A long hollow shaft carries the wrist's tilting drive through a robot's upper arm, with a second shaft, 12 mm thick, turning inside it. Measure from the front face of its front bearing. That bearing is 12 mm wide and the rear one lies from 703 to 710 mm behind; both have 20 mm bores. A driven wheel sits from 711 to 721 behind, and a bevel gear from 0.5 to 10 mm ahead; each has a 4 mm key, 8 mm long. At the front end a flanged bush, 14 mm outside and 12 long, guides the inner shaft and takes its thrust. The torque is 12.8 Nm at peak, reversing, and wind-up shows at the torch after a 5.3:1 reduction. We make 1,000 a year.

Bearings and inner shaft leave a ring between 12 and 20 mm. I use hardened, ground hollow shafting with a 13 mm bore, sawn to 732 mm: the inner shaft has 0.5 mm of air all round, and no one has to grind a long, thin tube.

Between the keys, 12.8 Nm winds it up by 9 mrad, which is 1.7 mrad at the wrist. The front end is reamed to 14 mm for the bush, 12 mm deep, just where the bevel gear's key sits. A standard keyseat of 2.5 mm would leave only 0.5 mm of wall there, so both seats are 2.2 mm deep, which leaves 0.8 there and 1.3 at the rear. At that thin place the shear is about 12,800 / (2 x 227 x 0.8) = 35 MPa, which the steel bears easily.

The part in CadQuery (millimetres):

```python
"""Bend shaft, along Z with its front end up; the front face of its front bearing lies at z = 579."""

import cadquery as cq

UPPER_ARM = 720
KEY_FIT = 0.02
KEYS = {4: (4, 8, 2.2), 6: (6, 10, 3.5), 8: (7, 14, 4)}  # DIN 6885 A, by width: height, length, depth in the shaft (size 4 sits 0.3 high, for the hollow shaft's wall)
BIG_BEVEL_BACK = 36.5
CROSS_X = -104
BEND_SHAFT = (-143, UPPER_ARM + CROSS_X - 27)


def keyseat(width, diameter, z):
    _, length, depth = KEYS[width]
    return (
        cq.Workplane("YZ", origin=(diameter / 2 - depth, 0, z))
        .slot2D(length - KEY_FIT, width - KEY_FIT, 90)
        .extrude(depth + 1)
    )


BEND_FACE = (-142, -134)
BIG_BEVEL_KEY = BIG_BEVEL_BACK - 4.5
APEX = UPPER_ARM + CROSS_X
BEND_KEYS = (BEND_FACE[0] + 5, APEX - BIG_BEVEL_KEY)

hollow = (
    cq.Workplane("XY", origin=(0, 0, BEND_SHAFT[0]))
    .circle(10)
    .circle(6.5)
    .extrude(BEND_SHAFT[1] - BEND_SHAFT[0])
    .faces(">Z")
    .workplane()
    .hole(14, 12)
)
for z in BEND_KEYS:
    hollow = hollow.cut(keyseat(4, 20, z))

result = hollow
```
